Four lamps on a circuit board show how full a drone battery is. Bring their light to the outside of the pack.

Measured from the inner face of the pack's end wall, along the line of the lamps:
- the wall is 1.4 mm thick and has four round holes of 2.2 mm, 5 mm apart;
- the board's face lies 5.9 mm behind it, with one lamp behind each hole; keep 1.5 mm above the board free for the lamps;
- a power button's flange, 8 mm across, is centred 6.5 mm below the line, midway between the two inner holes.

The user must be able to count the lit lamps in daylight. The part must stay put when the pack is dropped and must close the holes against dust. Make 50,000 a year.

Four separate light pipes would be fiddly to fit, so one clear bar carries them all. It is polycarbonate, which is transparent and doesn't crack when the pack is dropped, and it is moulded in one shot.

The bar is 19 x 4 mm and 1.2 mm thick, and lies against the inside of the wall. Its half width of 2 mm stays 0.5 mm clear of the button's flange. Four front pegs of 1.9 mm fill the 2.2 mm holes and end flush with the outside. The 0.15 mm of play all round lets four pegs enter at once, and cement closes the gap and holds the part.

Four rear pegs reach toward the lamps and stop 1.9 mm above the board. They gather each lamp's light close to its source, so less of it strays to a neighbour. Some will still leak along the shared bar, so counting the lamps in sunlight needs a trial. The rear pegs taper to leave the mould.

The model, in build123d:

```python
"""Light guide."""

from math import radians, tan
from build123d import *

WALL = 1.4  # the pack's end wall
THIN = 1.2  # the bar
DRAFT = 0.6
LAMP_PITCH = 5
LAMP_D = 2.2
LAMP_PLAY = 0.3


def rise(run, angle):
    return run * tan(radians(angle))


def peg(x, y, d, root, tip, draft=DRAFT, plane=Plane.XY):
    """A boss or a core pin, d across at its tip."""
    base = Plane(plane.from_local_coords((x, y, root)), z_dir=plane.z_dir * (1 if tip > root else -1))
    length = abs(tip - root)
    return Solid.make_cone(d / 2 + rise(length, draft), d / 2, length, base) if draft else Solid.make_cylinder(d / 2, length, base)


def lamps_x():
    return [(k - 1.5) * LAMP_PITCH for k in range(4)]


with BuildPart() as guide:
    with BuildSketch():
        SlotOverall(3 * LAMP_PITCH + 4, 4)
    extrude(amount=-THIN, taper=2)
    add([peg(x, 0, LAMP_D - LAMP_PLAY, 0, WALL, 0) for x in lamps_x()] + [peg(x, 0, LAMP_D - 0.2, -THIN, -4, 1.5) for x in lamps_x()])

result = guide.part
```
